- Job: one of two side frames that tie the top plate of a tow crimper head to its base, against the roll-loading cylinder.
- Datum: bedplate z = 0, roll axes y = 0, tow entering from +y.
- Base: end faces at y = -140 and 150. M6 screws at z 9 and 76 in front, 30 and 65 behind, each in an 8 mm hollow dowel. Front screws pass 4 mm spacers.
- Top plate: underside at z = 364. M8 screws at y -153.5, -92, -42 and 65; a 5 mm dowel at y 20.
- Load: half of 5.5 kN, upward at y = -67.
- A swinging carrier fills the space between the base ends and rises to z = 290.
- Switch bracket: inner face, two M5 at y 159.5, z 229 and 247.
- Wet, hosed down. 40 a year.

The frame has to reach round the carrier, so it is an open portal in 20 mm C45 plate, plasma cut, relieved, milled and nickel plated. At 40 a year that needs no pattern or welding jig.

The two posts are 19 mm deep and stand outside the base ends. Their 294 mm opening passes over the 290 mm base, and the spacers fill the front gap. The front post takes about 2.0 kN. Through its screw hole some 208 mm² remain, so direct tension is about 10 N/mm².

A middle rail starts at z = 291, just above the raised carrier. From the front post to y = 30 it is milled down to 4 mm, which saves about 0.4 kg. Above it an 11 mm bar takes the top screws, and a 45 degree strut runs down to the rear post. The window corners have 5.5 mm radii for the cutter.

CAD program (build123d, mm):

```python
"""Left frame."""

from build123d import *

PITCH = {3: 0.5, 4: 0.7, 5: 0.8, 6: 1, 8: 1.25, 10: 1.5, 12: 1.75}  # ISO 261 coarse
CORE = {3: 2.5, 4: 3.3, 5: 4.2, 6: 5, 8: 6.8, 10: 8.5, 12: 10.2}
SINK_D = {4: 8, 5: 9, 6: 11, 8: 14.5, 10: 17.5}
SINK = {4: 4.5, 5: 5.5, 6: 6.5, 8: 8.5, 10: 11}
POINT = 0.3  # a drill's point, in diameters
DOWEL_D = 5
PIN_GRIP = 0.02
FRONT, BACK = -140, 150
HEEL_Z = 20
FRAME_T, POST_D, FRAME_H, FRAME_R = 20, 19, 364, 5.5
SLEEVE_D = 8
SPACER_T = 4
POST_Y = FRONT - SPACER_T - POST_D
REAR_Y = BACK + POST_D
KNEE_Y = 102  # where the 45 degree strut leaves the top bar
TOP_BAR, STRUT_RUN = 11, 26
RAIL_Z, RAIL_T, RAIL_STEP_Y = (291, 310), 4, 30
FRONT_SCREW_Z, REAR_SCREW_Z = (9, 76), (30, 65)
TOP_SCREW_Y, TOP_DOWEL_Y = (POST_Y + POST_D / 2, -92, -42, 65), 20
SWITCH_Z = 238
SWITCH_TAPPED = 9
SWITCH_SCREWS = ((BACK + POST_D / 2, SWITCH_Z - 9), (BACK + POST_D / 2, SWITCH_Z + 9))
DOWN = (0, 0, -1)
LEFT, RIGHT = (-1, 0, 0), (1, 0, 0)
FORE, AFT = (0, -1, 0), (0, 1, 0)
ON_FACE = (Align.CENTER, Align.CENTER, Align.MIN)


def outline(plane, points):
    """A closed sketch through (u, v) corners; a third number rounds that corner."""
    with BuildSketch(plane) as sketch:
        Polygon(*[p[:2] for p in points], align=None)
        for u, v, radius in (p for p in points if len(p) == 3):
            fillet(sketch.vertices().sort_by_distance((u, v, 0))[0], radius)
    return sketch.sketch


def oblong(u0, u1, v0, v1, *radius):
    return [(u0, v0, *radius), (u1, v0, *radius), (u1, v1, *radius), (u0, v1, *radius)]


def along_x(points, x0, x1, mode=Mode.ADD):
    """Extrudes a (y, z) outline."""
    extrude(outline(Plane.YZ.offset(x0), points), x1 - x0, dir=RIGHT, mode=mode)


def drill(places, way, d, depth, point=False):
    with Locations(*[Plane(p, z_dir=way) for p in places]):
        Cylinder(d / 2, depth, align=ON_FACE, mode=Mode.SUBTRACT)
        if point:
            with Locations((0, 0, depth)):
                Cone(d / 2, 0, POINT * d, align=ON_FACE, mode=Mode.SUBTRACT)


def tap(places, way, d, depth):
    """Blind threads, drilled three pitches deeper."""
    drill(places, way, CORE[d], depth + 3 * PITCH[d], point=True)
    drill(places, way, d, depth)


def side_frame():
    """The left frame about its middle plane, before the switch's holes."""
    half = FRAME_T / 2
    inside, bar = POST_Y + POST_D, FRAME_H - TOP_BAR

    def strut(z):
        return KNEE_Y - STRUT_RUN + FRAME_H - z

    with BuildPart() as frame:
        along_x([(POST_Y, 0), (inside, 0), (inside, RAIL_Z[0], FRAME_R), (BACK, RAIL_Z[0], FRAME_R), (BACK, HEEL_Z), (REAR_Y, HEEL_Z),
                 (REAR_Y, FRAME_H - (REAR_Y - KNEE_Y)), (KNEE_Y, FRAME_H), (POST_Y, FRAME_H)], -half, half)
        along_x([(inside, RAIL_Z[1], FRAME_R), (strut(RAIL_Z[1]), RAIL_Z[1], FRAME_R), (strut(bar), bar, FRAME_R), (inside, bar, FRAME_R)],
                -half, half, Mode.SUBTRACT)
        along_x(oblong(inside, RAIL_STEP_Y, RAIL_Z[0] - 2 * FRAME_R, RAIL_Z[1] + 2 * FRAME_R), -half, half - RAIL_T, Mode.SUBTRACT)
        for y, heights, inward in ((POST_Y, FRONT_SCREW_Z, AFT), (REAR_Y, REAR_SCREW_Z, FORE)):
            drill([(0, y, z) for z in heights], inward, SLEEVE_D, POST_D)
            drill([(0, y, z) for z in heights], inward, SINK_D[6], SINK[6])
        tap([(0, TOP_SCREW_Y[0], FRAME_H)], DOWN, 8, 11)
        drill([(0, y, FRAME_H) for y in TOP_SCREW_Y[1:]], DOWN, 8, TOP_BAR)
        drill([(0, TOP_DOWEL_Y, FRAME_H)], DOWN, DOWEL_D - PIN_GRIP, TOP_BAR)
    return frame.part


with BuildPart() as frame:
    add(side_frame())
    tap([(FRAME_T / 2, y, z) for y, z in SWITCH_SCREWS], LEFT, 5, SWITCH_TAPPED)

result = frame.part
```
